A robot's battery slides out at the rear in a drawer whose face completes the white shell. Datum: centre of the floor plate's top; y forward, z up.

- Contents: battery 56 x 38 x 70 mm, upright; protection board 56 x 4 x 45 mm; a lid over both.
- Rail on the plate: dovetail 41 mm wide below, 49 above, 8 high, from y = −112 to −58.
- Base block, ahead of the drawer: it carries the power connector's other half. Its toe, 16 mm wide and 7 high, reaches back to y = −75 in a fork of the rail; the M4 screw in the toe, at (0, −67), ends at z = 9.
- Locking: M3 screws from below at (±31, −58).
- Shell opening: 114 mm wide, top at z = 106, 3 mm corners.
- Power: a panel connector, screws 25 mm apart vertically, faces forward at (−42, −62, 29) and mates as the drawer closes.
- On the face: an emergency stop with 16 mm thread, reaching 34 mm inward, and a charging jack with 11 mm thread. Panels up to 5 mm thick suit both.
- The stop takes a 150 N blow.

Build 100 a year.

Drawer, battery box and outer face are one print in white PETG. It is printed upright like the shell, so the face's layers run on from its neighbours, with a gap of 0.6 mm at the sides and the top.

The battery stands in a pocket 57 x 39 mm with 2.5 mm walls, and the protection board has a slot in front of it. Bosses on gussets take the lid's screws.

Stop and jack sit either side of the box, 44.5 mm from the middle, where the stop's 34 mm depth has room. Their panels are 4 mm thick. Ribs 3 mm thick above and below tie the panels to the box and carry the 150 N inward. The dovetail groove is closed at the rear, 0.3 mm from the rail's end, so the rail takes the blow and not the M3 screws. The twist of 150 × 44.5 = 6.7 N m becomes a couple of about 125 N over the rail's 54 mm.

The connector sits on a lug, in a window 0.5 mm larger all round, so it can be aligned.

The part in build123d (millimetres):

```python
"""Battery holder. The drawer: its face is a piece of the rear skin. Here z = 0 lies 39 mm under the floor plate's top."""

import functools
import math
from build123d import *

M3_HOLE = 3.4
PILOT = 2.3  # for ST2.9 tapping screws in plastic
NUTS = {3: (5.5, 2.4), 4: (7, 3.2)}  # ISO 4032: across flats, high
NUT_PLAY = 0.2
PRINT_PLAY = 0.3
SLOT_PLAY = 0.4
SLOT_FLARE = 8
PLATE_Z = 34
PLATE_T = 5
FLOOR = PLATE_Z + PLATE_T
BLOCK_SCREWS = [(39, 30), (0, 67)]
DRAWER_SCREW = (31, -58)
RIM_Z = 33
CREASE = (158, 123, 92, 96, 2.5)
BODY = [(RIM_Z, 131, 121, 121, 5), (47, 162, 139, 139, 4.3), (86, 159, 135, 135, 3.5), (118, 166, 136, 136, 3.1), (135, 171, 129, 129, 3.2), (152, 146, 116, 115, 3.8), CREASE]
NECK = [CREASE, (167, 111, 67, 84, 2.1), (197, 104, 53, 71, 2.1), (231, 108, 59, 72, 2.1)]
WALL = 3
FAR = 200  # longer than any cut needs to be
HATCH_W, HATCH_Z, HATCH_R, HATCH_GAP, HATCH_FRAME_Y = 114, 145, 3, 0.6, -100
FOOT_W = 14
NUT_FLOOR = 3
RAIL_Y = (-112, -58)
RAIL_W = 41
RAIL_H = 8
RAIL_FLANK = 4
DRAWER_END, DRAWER_W, DRAWER_FLOOR, BOX_WALL, TOE_RELIEF = -52, 74, 50, 2.5, (9, 9.5)
BATTERY = (56, 38, 70)
BATTERY_Y = -84.5
BMS, BMS_Y = (56, 4, 45), -60
PACK_TOP = DRAWER_FLOOR + BATTERY[2]
PAD, PAD_SQUEEZE = (40, 9, 3), 1
LID_Z = PACK_TOP + PAD[2] - PAD_SQUEEZE
LID_SCREW = (33.5, -90)
LID_BOSS = 8
XT60 = (8.2, 15.8)
XT60_FLANGE = (16, 34, 2.5)
XT60_SCREWS = 25
XT60_SHROUD = 7.5
DOCK_X, DOCK_Y, DOCK_Z, DOCK_W, DOCK_H, DOCK_T, DOCK_SLACK = -42, -62, 68, 20, 48, 7, 0.5  # DOCK_Y: the drawer's face that carries the socket
PILLAR_Y = DOCK_Y + 2 * XT60_FLANGE[2] + XT60_SHROUD + DOCK_SLACK  # the base block's face that carries the plug
FACE_RIBS, FACE_RIB_T, FACE_RIB_ROOT, FACE_RIB_TIP = (47, 82), 3, -105, (55, -122)
PANEL_X, PANEL_Y, PANEL_Z, PANEL_TILT, PANEL_T, PANEL_PAD = 44.5, -132.5, 66, 6, 4, 22
STOP_THREAD = 16
STOP_BEZEL = 20
JACK_THREAD = 11
JACK_FLANGE = 13
UP = (Align.CENTER, Align.CENTER, Align.MIN)
DOWN = (Align.CENTER, Align.CENTER, Align.MAX)


def mirrored(points, both=True):
    """The points with their mirror images left and right, and if both, front and rear too."""
    return sorted({(i * x, j * y) for x, y in points for i in (1, -1) for j in ((1, -1) if both else (1,))})


DOCK_SCREWS = mirrored([(0, XT60_SCREWS / 2)])


def panel(side):
    """The drawer's face at the stop button (-1) or the jack (1); z points out of it and y up."""
    tilt = math.radians(PANEL_TILT)
    return Plane((side * PANEL_X, PANEL_Y, PANEL_Z), x_dir=(1, 0, 0), z_dir=(0, -math.cos(tilt), -math.sin(tilt)))


def dock(on_drawer, z=0):
    """The seat of the battery connector's flange on the drawer or on the base block; its own z points at the other half."""
    return Plane((DOCK_X, DOCK_Y if on_drawer else PILLAR_Y, DOCK_Z - z), x_dir=(1, 0, 0), z_dir=(0, 1 if on_drawer else -1, 0))


def row_at(rows, u):
    """The row at u (0 to 1) on the Bezier curve of the control rows."""
    last = len(rows) - 1
    return [sum(math.comb(last, i) * u ** i * (1 - u) ** (last - i) * row[k] for i, row in enumerate(rows)) for k in range(5)]


def row_inside(rows, u, depth):
    """The row at u, moved square to the skin by depth."""
    here, ahead = row_at(rows, u), row_at(rows, u + 0.001)
    leans = [math.atan2(here[k] - ahead[k], ahead[0] - here[0]) for k in (1, 2, 3)]
    drop = depth * math.sin(sum(leans) / 3)
    return [here[0] - drop, *(r - (depth - drop * math.sin(lean)) / math.cos(lean) for r, lean in zip(here[1:4], leans)), here[4]]


def section(z, width, front, rear, fullness, whole):
    """A level outline of the skin, from the front round the right side: half of it, or the whole."""
    step, count = math.pi / 16, 32 if whole else 16
    points = []
    for k in range(count + 1):
        across, along = math.sin(k * step), math.cos(k * step)
        reach = (abs(across) ** fullness + abs(along) ** fullness) ** (-1 / fullness)
        points.append(Vector(width * across * reach, (front - rear) / 2 + (front + rear) / 2 * along * reach, z))
    ways = [Vector(width * step, 0, 0), Vector(width * step * (1 if whole else -1), 0, 0)]
    curve = Edge.make_spline(points, ways, parameters=list(range(count + 1)), scale=False)
    return Face(Wire([curve] if whole else [curve, Edge.make_line(points[-1], points[0])]))


@functools.cache
def skin(neck=False, depth=0, whole=False):
    """The body or the neck as a solid; with depth, the room that far inside it, which runs past the open end."""
    rows, count = (NECK, 8) if neck else (BODY, 12)
    first, last = (0, 1) if not depth else (0, 1.04) if neck else (-0.12, 1)
    with BuildPart() as body:
        loft([section(*row_inside(rows, first + (last - first) * k / count, depth), whole) for k in range(count + 1)])
    return body.part


@functools.cache
def body_room(whole):
    """The room inside the body's wall; at the rim, the wall's inner edge is cut square."""
    _, *reaches, fullness = BODY[0]
    with BuildPart() as room:
        add(skin(depth=WALL, whole=whole))
        extrude(section(RIM_Z + 2 * WALL, *(reach - WALL for reach in reaches), fullness, whole), amount=3 * WALL, dir=(0, 0, -1))
    return room.part


@functools.cache
def doorway(width, top, radius, y, way):
    """An opening with round upper corners that runs from y out through the front (1) or the rear (-1)."""
    with BuildPart() as room:
        with BuildSketch(Plane.XZ.offset(-y)):
            with Locations((0, top)):
                RectangleRounded(width, FAR, radius, align=(Align.CENTER, Align.MAX))
        extrude(amount=-way * FAR)
    return room.part


@functools.cache
def nut_slot(size, length):
    """A slot into which a nut slides from +x to be glued, with its floor at z = 0; it widens toward its mouth."""
    flats, height = NUTS[size][0] + NUT_PLAY, NUTS[size][1] + SLOT_PLAY
    with BuildPart() as slot:
        with BuildSketch():
            RegularPolygon(flats / 2, 6, major_radius=False)
            throat = flats / 2
            mouth = throat + (length - throat) * math.tan(math.radians(SLOT_FLARE))
            Polygon((0, -throat), (throat, -throat), (length, -mouth), (length, mouth), (throat, throat), (0, throat), align=None)
        extrude(amount=height)
    return slot.part


@functools.cache
def dock_holes():
    """Window and pilot holes under the flange of a battery connector; the window lets the connector find its mate."""
    with BuildPart() as holes:
        Box(*(side + 2 * DOCK_SLACK for side in XT60), DOCK_T, align=DOWN)
        with Locations(*DOCK_SCREWS):
            Cylinder(PILOT / 2, DOCK_T, align=DOWN)
    return holes.part


def dovetail(play, y0, y1):
    """The rail's section from y0 to y1, larger by play."""
    foot, top = RAIL_W / 2 + play, RAIL_W / 2 + RAIL_FLANK + play
    with BuildPart() as rail:
        with BuildSketch(Plane.XZ.offset(-y0)):
            with Locations((0, FLOOR)):
                Polygon((-foot, 0), (foot, 0), (foot, 2 - play), (top, 2 + RAIL_FLANK - play), (top, RAIL_H + play), (-top, RAIL_H + play), (-top, 2 + RAIL_FLANK - play), (-foot, 2 - play), align=None)
        extrude(amount=y0 - y1)
    return rail.part


width, depth, _ = (s + 1 for s in BATTERY)
with BuildPart() as room:
    add(body_room(whole=True))
    with Locations((0, DRAWER_END, FLOOR)):  # sole
        Box(DRAWER_W, FAR, DRAWER_FLOOR - FLOOR, align=(Align.CENTER, Align.MAX, Align.MIN), mode=Mode.SUBTRACT)
    with BuildSketch(Plane.XY.offset(DRAWER_FLOOR)):  # walls round battery and management board, running on to the face
        with Locations((0, BMS_Y + BMS[1] / 2 + PRINT_PLAY + BOX_WALL)):
            Rectangle(width + 2 * BOX_WALL, FAR, align=(Align.CENTER, Align.MAX))
        with Locations((0, BATTERY_Y)):
            Rectangle(width, depth, mode=Mode.SUBTRACT)
        with Locations((0, BATTERY_Y - depth / 2 - BOX_WALL)):
            Rectangle(width, FAR, align=(Align.CENTER, Align.MAX), mode=Mode.SUBTRACT)
    extrude(amount=LID_Z - DRAWER_FLOOR, mode=Mode.SUBTRACT)
    with BuildSketch(Plane.XZ.offset(-LID_SCREW[1])):  # bosses for the lid, on gussets
        wall, tip = width / 2 + BOX_WALL / 2, LID_SCREW[0] + LID_BOSS / 2
        Polygon((wall, LID_Z), (wall, LID_Z - 18), (tip, LID_Z - 10), (tip, LID_Z), align=None)
        mirror(about=Plane.YZ)
    extrude(amount=LID_BOSS / 2, both=True, mode=Mode.SUBTRACT)
    with BuildSketch(*[Plane.XY.offset(z) for z in FACE_RIBS]):  # ribs under and over button and jack, which take a blow on the button
        Polygon((wall, FACE_RIB_ROOT), (wall, -FAR), (FACE_RIB_TIP[0], -FAR), FACE_RIB_TIP, align=None)
        mirror(about=Plane.YZ)
    extrude(amount=FACE_RIB_T, dir=(0, 0, 1), mode=Mode.SUBTRACT)
    with Locations((DOCK_X - DOCK_W / 2, DOCK_Y, FLOOR)):  # lug for the battery socket
        Box(DOCK_W / 2 - DOCK_X - wall, DOCK_T, DOCK_H, align=(Align.MIN, Align.MAX, Align.MIN), mode=Mode.SUBTRACT)
    with Locations((0, HATCH_FRAME_Y - 5, HATCH_Z - HATCH_GAP - WALL)):  # lip under the top edge
        Box(FAR, FAR, 2 * WALL, align=(Align.CENTER, Align.MAX, Align.MIN), mode=Mode.SUBTRACT)
    with Locations(panel(1), panel(-1)):
        Cylinder(PANEL_PAD / 2, 2 * PANEL_T, mode=Mode.SUBTRACT)
with BuildPart() as holder:
    add(skin(whole=True))
    add(doorway(HATCH_W - 2 * HATCH_GAP, HATCH_Z - HATCH_GAP, HATCH_R, DRAWER_END + 1, -1), mode=Mode.INTERSECT)
    add(room.part, mode=Mode.SUBTRACT)
    add(dovetail(PRINT_PLAY, RAIL_Y[0] - PRINT_PLAY, DRAWER_END), mode=Mode.SUBTRACT)
    with Locations((0, -BLOCK_SCREWS[1][1] - TOE_RELIEF[0] / 2, FLOOR)):  # clears the screw in the base block's toe
        Box(TOE_RELIEF[0], FAR, TOE_RELIEF[1], align=(Align.CENTER, Align.MIN, Align.MIN), mode=Mode.SUBTRACT)
    with Locations((0, BMS_Y, LID_Z)):
        Box(width, BMS[1] + 2 * PRINT_PLAY, BMS[2], align=DOWN, mode=Mode.SUBTRACT)
    with Locations(*[(x, y, LID_Z) for x, y in mirrored([LID_SCREW], both=False)]):
        Hole(PILOT / 2, 10)
    for x, y in mirrored([DRAWER_SCREW], both=False):
        with Locations(Location((x, y, FLOOR), 0 if x > 0 else 180)):
            Cylinder(M3_HOLE / 2, 9, align=UP, mode=Mode.SUBTRACT)
            with Locations((0, 0, NUT_FLOOR)):
                add(nut_slot(3, FOOT_W), mode=Mode.SUBTRACT)
    with Locations(dock(on_drawer=True)):
        add(dock_holes(), mode=Mode.SUBTRACT)
    for side, thread, seat in ((-1, STOP_THREAD, STOP_BEZEL), (1, JACK_THREAD, JACK_FLANGE + 2)):
        with Locations(panel(side)):
            Cylinder((thread + PRINT_PLAY) / 2, 2 * PANEL_T, mode=Mode.SUBTRACT)
            Cylinder(seat / 2 + PRINT_PLAY, PANEL_T, align=UP, mode=Mode.SUBTRACT)

result = holder.part
```
